- Function: turns the inner drive shaft of a robot's wrist.
- Datum: a shoulder on that shaft, 19 mm across; distances run from it towards the shaft's tail.
- Shaft: 17 mm, with a key 4 mm wide and 10 mm long between 2 and 12 mm.
- Tail bearing, 17 x 30 x 7: its inner ring starts at 18 mm. A screw in the shaft's tail clamps ring, wheel and shoulder together.
- A fixed plate has its face at 15 mm, with a 26 mm hole round the shaft.
- On the far side of the shoulder another gear turns, 3 mm away.
- Driving pinion: 42 teeth, module 1.5, 20° pressure angle, from 0 to 12 mm, 66 mm from the shaft's axis.
- Duty: about 4.5 N m peak, reversing, 3,000 rpm, in oil. A 50:1 reducer follows.
- 60 pieces a year.

The wheel is also the spacer between the shaft's shoulder and its tail bearing. That sets its 18 mm length: 12 mm of teeth and a 6 mm hub.

The hub is 24.5 mm across, so it passes through the plate's 26 mm hole with 0.75 mm all round and reaches the bearing's inner ring. The toothed disc stays 3 mm clear of the plate.

The 66 mm centre distance and the 42-tooth pinion leave 46 teeth. The load is small, 4.5 / 0.0345 = 130 N at the teeth, so wear at 3,000 rpm matters more than strength. The wheel is 16MnCr5, turned, broached, hobbed and case-hardened. The teeth are not ground, since the reducer behind divides their backlash by 50.

The bore is ground to 16.98 mm, a 0.02 mm press on the shaft that keeps the wheel true. The keyway carries the torque.

The part in build123d (millimetres):

```python
"""Twist wheel, with its axis along z.

The shaft's shoulder, from which the brief measures, lies at z = 149, and the shaft's tail towards smaller z: the teeth run from 149 to 137, the hub on to 131.
"""

import math
from collections import namedtuple
from build123d import *

LEAD = 0.5  # lead-in chamfer
TIGHT = 0.02
KEY_W = 4
KEY_PROUD = {4: 1.5, 5: 2, 6: 2.5, 10: 3}


def ring_grip(d):
    return 0.01 if d < 60 else TIGHT


class Bearing(namedtuple("Bearing", "bore outside width")):
    """A ball bearing's sizes. The wheel takes only bore and width from them; journal and seat, for rings that are pressed lightly, are not used here."""
    journal = property(lambda b: b.bore + ring_grip(b.bore))
    seat = property(lambda b: b.outside - ring_grip(b.outside))


TAIL_BEARING_X = 124
TWIST_WHEEL_X = 137
WHEEL_W = 12
Pair = namedtuple("Pair", "module pinion wheel")
WRIST_GEARS = Pair(1.5, 42, 46)
BACKLASH = 0.08
B6903 = Bearing(17, 30, 7)


def half_section(profile):
    """Half the section of a round piece, from corners (diameter, z); a third number is a chamfer or, if negative, a radius."""
    with BuildSketch() as flat:
        points = [(p[0] / 2, p[1]) for p in profile]
        add(Face(Wire.make_polygon(points)))
        for (r, z), (_, _, *edge) in zip(points, profile):
            if edge:
                corner = flat.vertices().sort_by_distance((r, z, 0))[0]
                chamfer(corner, edge[0]) if edge[0] > 0 else fillet(corner, -edge[0])
    return Plane.XZ * flat.sketch.face()


def block(x0, x1, y0, y1, z0, z1):
    return Solid.make_box(x1 - x0, y1 - y0, z1 - z0, Plane((x0, y0, z0)))


def prism(outline, z0, z1):
    return Solid.extrude(Pos(0, 0, z0) * outline, (0, 0, z1 - z0))


def keyway(bore, width, z0, z1):
    return block(0, bore / 2 + KEY_PROUD[width] + 0.3, -width / 2, width / 2, z0, z1)


def half_tooth(module, teeth, r):
    """Half the angle that a 20 degree involute tooth spans at radius r."""
    pitch_r, involute = module * teeth / 2, lambda a: math.tan(a) - a
    base_r = pitch_r * math.cos(math.radians(20))
    return (math.pi * module / 2 - BACKLASH) / (2 * pitch_r) + involute(math.radians(20)) - involute(math.acos(min(base_r / r, 1)))


def tip_d(module, teeth):
    return module * (teeth + 2)


def toothed(module, teeth):
    """The outline of a hobbed gear; a tooth stands on +x."""
    pitch_r = module * teeth / 2
    root_r, tip_r = pitch_r - 1.25 * module, pitch_r + module
    foot_r = root_r + 0.42 * module
    edge = lambda r, side, more=0: Vector(r, 0).rotate(Axis.Z, side * math.degrees(half_tooth(module, teeth, r) + more / r))
    flanks = [[edge(root_r, side, 0.2 * module), *(edge(foot_r + (tip_r - foot_r) * k / 6, side) for k in range(7))] for side in (-1, 1)]
    tooth = [Edge.make_spline(flanks[0]), Edge.make_three_point_arc(flanks[0][-1], (tip_r, 0), flanks[1][-1]), Edge.make_spline(flanks[1][::-1]),
             Edge.make_line(flanks[1][0], flanks[0][0].rotate(Axis.Z, 360 / teeth))]
    return Face(Wire([e.rotate(Axis.Z, 360 * k / teeth) for k in range(teeth) for e in tooth]))


CUT = Mode.SUBTRACT
TWIST_SHAFT_STEP = TWIST_WHEEL_X + WHEEL_W


def gear_blank(module, teeth, bore, z0, z1, hub=None):
    """A toothed disc from z0 to z1; hub is (diameter, the station where it ends)."""
    rim = [(tip_d(module, teeth), z0), (tip_d(module, teeth), z1)]
    if hub:
        d, end = hub
        rim = [*rim, (d, z1), (d, end, LEAD)] if end > z1 else [(d, end, LEAD), (d, z0), *rim]
    return [(bore, rim[0][1], LEAD), *rim, (bore, rim[-1][1], LEAD)]


Gear = namedtuple("Gear", "module teeth z0 z1 bore key profile")


def gear(module, teeth, z0, z1, bore, key=0, hub=None):
    return Gear(module, teeth, z0, z1, bore, key, gear_blank(module, teeth, bore, z0, z1, hub))


TWIST_WHEEL = gear(WRIST_GEARS.module, WRIST_GEARS.wheel, TWIST_WHEEL_X, TWIST_SHAFT_STEP, B6903.bore - TIGHT, KEY_W, (24.5, TAIL_BEARING_X + B6903.width))


def hobbed(g, *cuts):
    with BuildPart() as wheel:
        under_roots = tip_d(g.module, g.teeth) - 5 * g.module
        revolve(half_section([(min(d, under_roots), *rest) for d, *rest in g.profile]))
        if g.key:
            add(keyway(g.bore, g.key, g.profile[0][1], max(p[1] for p in g.profile)), mode=CUT)
        for cut in cuts:
            add(cut, mode=CUT)
        add(prism(Face(toothed(g.module, g.teeth).outer_wire(), [Wire.make_circle(under_roots / 2)]), g.z0, g.z1))
    return wheel.part


result = hobbed(TWIST_WHEEL)
```
